The rear housing of a toy robot's WiFi camera: 10,000 a year, handled by children.

Datum: centre of the back face, z toward the lens, y up. The housing tilts about an x axis at y -9.8, z -5, between two steel ears 1.5 mm thick with inner faces at x ±11. An M3 screw comes through each ear. The ears' round tips end 3.5 mm past the axis toward the case. The ears belong to a steel bridge. With the housing level, the top of the bridge's bar is at y -18.3 and its front edge at z -2.25; the flange behind has its front face at z -11.25 and its top at y -2.5. The housing stops against the bar at 30° down and against the flange at 71.5° up, and friction holds it at any tilt between.

Inside is a circuit board, 27.6 mm high, from x -16.9 to 21.8, with its rear face at z 11.2. It has screw holes at (19, ±11.2) and (-14.2, -11.2), and a locating hole at (-14.2, 11.2). Its aerial overhangs the -x edge, beside the locating hole; keep metal away there. A front cover, 45.5 × 29.5 mm, has its back at z 18.5. Three 2.2 × 9.5 mm tapping screws with 4.2 mm heads go through the board into bosses on the cover, and a fourth boss takes a locating peg. A lead's plug, 10.7 mm wide and 5.6 mm high over its ribs, leaves rearward, centred on (9.1, 3.75).

Toy-brick pins, 4.8 mm with collars that need a counterbore of 6.2 mm, 0.8 mm deep, at 8 mm pitch, enter 7.8 mm deep: four on top, two each side. Loads: 30 N on a pin, 0.6 N m at the tilt stops.

Sockets on three sides, a hinge and board mounts in one piece mean injection moulding; ABS is tough and takes colour. The shell is 48 × 32 × 19.7 mm with 1.8 mm walls, open at the front. Three slides form the sockets.

Each socket is a 4.9 mm hole, 7.8 mm deep, with a 6.2 mm counterbore. Sleeves standing on the back wall support them against the 30 N push.

One knuckle, 8 mm thick, fills the fork. It touches the ear at +x and clears the other by 0.5 mm, so a fork up to 0.5 mm too narrow still goes on. Each end takes an M3 heat-set insert. A rounded seat by the +x ear's tip lines up the holes for assembly.

Three posts carry the board, and a rib with a peg takes its fourth corner, so no screw sits there beside the aerial. Screws enter from behind through wells, which also core the posts. A window lets the plug out.

The model, in CadQuery:

```python
"""Camera shell, drawn on the brief's datum.

pivot_y, pivot_z, case_back_y and case_z are places in the whole robot, where y points rearward and z up.
"""

import math
import cadquery as cq

SIDES = (1, -1)
draft_angle = 1
m3_clear = 3.2
tapping_clear = 2.4
insert_l = 4
insert_mouth = 3.98
insert_taper = 0.02
brick_pitch, brick_d, brick_mouth_d, brick_mouth, brick_depth = 8, 4.9, 6.2, 0.8, 7.8  # toy-brick pin socket
sheet_t = 1.5
ear_x = 11
pivot_y = -30
pivot_z = 75.5
case_w, case_h, case_l, case_r, case_chamfer, case_wall, case_draft = 48, 32, 19.7, 3, 0.2, 1.8, 0.75
case_back_y, case_z, brick_z = -35, 85.3, 4.3
cover_w = 45.5
cover_h = 29.5
cover_r = 2.1
cover_in = 1.2
cover_lift = 0.3  # the cover stands off its rebate, so that its screws clamp the board
camera_board_z = 11.2
case_screws, case_peg = [(19, 11.2), (19, -11.2), (-14.2, -11.2)], (-14.2, 11.2)  # no metal beside the aerial
case_post_w = 7
case_head_d = 4.6
case_head_z = 8.9
case_peg_d = 2.2
case_peg_h = 4.5
header_at = (9.1, 3.6)
plug_window = (11.4, 6.4)
knuckle_r, fork_play, seat_r, seat_h, knuckle_core, knuckle_hollow = 4, 0.5, 3.8, 1.9, (17, 4.2), 1
knuckle_y, knuckle_z = pivot_z - case_z, case_back_y - pivot_y
knuckle_ends = {1: ear_x, -1: ear_x - fork_play}  # it rubs on the +x ear and stands clear of the -x one


def row(count, pitch):
    return [(i - (count - 1) / 2) * pitch for i in range(count)]


def insert_hole(depth):
    """The hole for a heat-set insert along +z, with a lead-in."""
    r, lead = insert_mouth / 2, 0.3
    hole = cq.Workplane(obj=cq.Solid.makeCone(r, r - depth * insert_taper / 2, depth))
    return hole.union(cq.Solid.makeCone(r + 2 * lead, r - lead / 2, 2.5 * lead, cq.Vector(0, 0, -1.25 * lead)))


brick_planes = [cq.Plane((x, case_h / 2, brick_z), (1, 0, 0), (0, -1, 0)) for x in row(4, brick_pitch)]
brick_planes += [cq.Plane((s * case_w / 2, y, brick_z), (0, 1, 0), (-s, 0, 0)) for s in SIDES for y in row(2, brick_pitch)]
case_lean = math.tan(math.radians(case_draft))
brick_face = (case_l - brick_z) * case_lean


def drafted_block(w, h, r, z, height, angle, at=(0, 0)):
    """A block with round corners that narrows from z over its height, up or down."""
    outline = cq.Sketch().rect(w, h).vertices().fillet(r)
    return cq.Workplane("XY", origin=(*at, z)).placeSketch(outline).extrude(height, taper=angle)


def pivot_bore(s):
    """Half of the knuckle's bore: a lead-in, the insert's seat and room for the screw's tip"""
    end = knuckle_ends[s]
    bore = insert_hole(insert_l + 1.5).union(
        cq.Solid.makeCone(m3_clear / 2 + 0.1 + end * insert_taper / 2, m3_clear / 2 + 0.1, end)
    )
    return bore.rotate((0, 0, 0), (0, 1, 0), -90 * s).translate((s * end, knuckle_y, knuckle_z))


# one brick socket's sleeve, standing on the back wall
sleeve = (
    cq.Workplane("XY")
    .rect(brick_d + 2.1, brick_depth)
    .extrude(brick_z + brick_d / 2 + 1, taper=case_draft)
    .faces(">Z")
    .edges("|Y")
    .fillet(3.2)
)

shell = drafted_block(case_w, case_h, case_r, case_l, -case_l, case_draft)
shell = shell.faces("<Z").edges().fillet(0.8)
shell = shell.faces(">Z").edges().chamfer(case_chamfer)
shell = shell.cut(drafted_block(case_w - 2 * case_wall, case_h - 2 * case_wall, case_r - case_wall, case_l, case_wall - case_l, case_draft))
shell = shell.cut(drafted_block(cover_w + 0.3, cover_h + 0.3, cover_r, case_l, -cover_in - cover_lift, draft_angle))  # the rebate for the cover
for plane in brick_planes:
    middle = plane.origin + plane.zDir * (brick_face + brick_depth / 2 + 1.2)
    shell = shell.union(sleeve.rotate((0, 0, 0), (0, 0, 1), 90 * abs(plane.zDir.x)).translate((middle.x, middle.y, 0)))

# posts that carry the board, on feet that tie them to the sleeves
for at in case_screws:
    shell = shell.union(drafted_block(case_post_w, case_post_w, 1.5, 1, camera_board_z - 1, case_draft, at))
    shell = shell.union(drafted_block(case_post_w + 1.4, case_post_w + 1.4, 1.5, 1, brick_z + 1.3, case_draft, at))

# a rib carries the board's fourth corner, and its peg locates board and cover
shell = shell.union(drafted_block(case_peg_d + 0.5, 5.4, 0.3, 1, camera_board_z - 1, case_draft, (case_peg[0], case_peg[1] + 1.2)))
peg = cq.Workplane(obj=cq.Solid.makeCone(case_peg_d / 2, case_peg_d / 2 - 0.06, case_peg_h, cq.Vector(*case_peg, camera_board_z)))
shell = shell.union(peg.faces(">Z").edges().chamfer(0.3))

# wells that lead the screws in and core the posts
for at in case_screws:
    shell = shell.cut(cq.Solid.makeCone(case_head_d / 2 + 0.65, case_head_d / 2, case_head_z, cq.Vector(*at, 0)))
    shell = shell.cut(cq.Workplane("XY", origin=(*at, 0)).circle(tapping_clear / 2).extrude(camera_board_z))

# the lead's plug stands out of this window, above the bridge's flange
shell = shell.cut(drafted_block(*plug_window, 0.3, 0, case_wall, draft_angle, header_at))

for plane in brick_planes:
    shell = shell.cut(cq.Workplane(plane).circle(brick_d / 2).extrude(brick_face + brick_depth))
    shell = shell.cut(cq.Workplane(plane).circle(brick_mouth_d / 2).extrude(brick_face + brick_mouth))

# one knuckle for both pivot screws
root = knuckle_r - knuckle_z * math.tan(math.radians(draft_angle))
end_lean = math.tan(math.radians(draft_angle / 2))
knuckle_sides = [
    (s * (knuckle_ends[s] + (z - knuckle_z) * end_lean), z)
    for s, z in ((1, 1), (1, -10), (-1, -10), (-1, 1))
]
knuckle = (
    cq.Workplane("YZ", origin=(-ear_x - 1, knuckle_y, 0))
    .moveTo(-knuckle_r, knuckle_z)
    .lineTo(-root, 0)
    .lineTo(root, 0)
    .lineTo(knuckle_r, knuckle_z)
    .threePointArc((0, knuckle_z - knuckle_r), (-knuckle_r, knuckle_z))
    .close()
    .extrude(2 * ear_x + 2)
    .intersect(cq.Workplane("XZ").polyline(knuckle_sides).close().extrude(20))
)
knuckle = knuckle.faces("<X or >X").edges("not >Z").chamfer(0.4)
shell = shell.union(knuckle)

# a seat for the +x ear's round tip lines up the screws
seat = (
    cq.Workplane("YZ", origin=(ear_x - 1, knuckle_y, -seat_h / 2))
    .rect(2 * knuckle_r - 1.2, seat_h)
    .extrude(sheet_t + 0.8)
    .cut(cq.Workplane("YZ", origin=(ear_x - 1, knuckle_y, knuckle_z)).circle(seat_r).extrude(sheet_t + 0.8))
)
shell = shell.union(seat)
for s in SIDES:
    shell = shell.cut(pivot_bore(s))

# cores the knuckle's root
shell = shell.cut(drafted_block(*knuckle_core, 1, case_wall, -case_wall - knuckle_hollow, 3 * draft_angle, (0, knuckle_y)))

result = shell
```
